I need the main beam of an overhead robot track. Datum is the middle of its top face, y along it. It rests on three column pads at y = −2430, 0 and 2430. On top it takes two rail strips, 50 wide, centred 148 either side of the middle, and a third strip down the middle. The rails are 5280 long and must lie on it fully. A 600 kg carriage runs between the outer columns, and the track may dip 0.5 mm at most.

On the −x side it carries three switch brackets, each on two M5 screws at y = −2400, −2290 and 2150, ±9, 26.5 below the top. Five cable clips with M6 studs go on the same side at (y, depth) −2350, 50; −2465, 40; −2575, 105; 2230, 50; 2580, 50. There's room for 400 wide and 250 deep. Indoors, with overspray, 12 a year.

The strips reach out to 148 + 25 = 173 mm, so the top has to be about 350 wide. A 350 x 200 x 8 hollow section in S235, laid flat, gives that without any welding of its own. Its corners are rounded to 16 mm, so the flat ends at 175 − 16 = 159 mm and the outer 14 mm of each rail strip stands over the curve. The strip's middle, where the rail's load comes down, is still over the flat. The groove under the strip's outer edge is filled with weld, flush with the tube's side so that the switch brackets lie flat. At mid-span 5.9 kN on 2,430 mm dips it FL³/48EI = 0.14 mm, with I = 60·10⁶ mm⁴. Bending stress is only about 6 MPa, so stiffness and width decide and small holes in the side do no harm.

I saw it to 5,288 mm, which leaves 4 mm beyond the rails at each end. The eleven holes are drilled in a jig and tapped straight into the wall. Eight millimetres is more than one diameter of thread for both M5 and M6, so no nuts are needed inside a tube that nobody can reach into. The sawn ends get a 0.3 mm edge break.

CAD program (CadQuery, mm):

```python
"""Beam tube. Lies along y with its top at z = 0."""

import cadquery as cq

BEAM_STOCK = 4.5
EDGE_BREAK = 0.3
COLUMN_LENGTH = 2440
GROUT_T = 35
HEAVY_T = 25
FOOT_TOP = GROUT_T + HEAVY_T
COLUMN_TOP = FOOT_TOP + COLUMN_LENGTH
BEAM = (350, 200, 8)
BEAM_LENGTH = 5288
BEAM_Z = COLUMN_TOP + 2 * HEAVY_T
BEAM_TOP = BEAM_Z + BEAM[1]
STRIP_BAR = 20
STRIP_T = STRIP_BAR - BEAM_STOCK  # thickness of the strips on the beam's top, once they are milled flat
SWITCH_YS = (-2400, -2290, 2150)
SWITCH_SCREWS = [(42, -9), (42, 9)]  # below the bracket's top, along the beam
CLIPS = [(-2350, 2700), (-2465, 2710), (-2575, 2645), (2230, 2700), (2580, 2700)]


def holes(points, d, depth):
    """Cutters for holes in the beam's -x side, at points (y, z)."""
    return (
        cq.Workplane("YZ", origin=(-BEAM[0] / 2, 0, 0))
        .pushPoints(points)
        .circle(d / 2)
        .extrude(depth)
    )


def hollow(section, length, plane):
    """A length of cold-formed hollow section along the plane's normal, with the edges of its ends broken."""
    w, h, wall = section
    outer = cq.Sketch().rect(w, h).vertices().fillet(2 * wall)
    inner = cq.Sketch().rect(w - 2 * wall, h - 2 * wall).vertices().fillet(wall)
    bore = cq.Workplane(plane).placeSketch(inner).extrude(length)
    return (
        cq.Workplane(plane)
        .placeSketch(outer)
        .extrude(length)
        .cut(bore)
        .faces(cq.selectors.ParallelDirSelector(plane.zDir))
        .edges()
        .chamfer(EDGE_BREAK)
    )


switch_points = [(y + along, STRIP_T - below) for y in SWITCH_YS for below, along in SWITCH_SCREWS]
clip_points = [(y, z - BEAM_TOP) for y, z in CLIPS]

result = (
    hollow(BEAM, BEAM_LENGTH, cq.Plane((0, -BEAM_LENGTH / 2, -BEAM[1] / 2), (1, 0, 0), (0, 1, 0)))
    .cut(holes(switch_points, 5, BEAM[2]))
    .cut(holes(clip_points, 6, BEAM[2]))
)
```
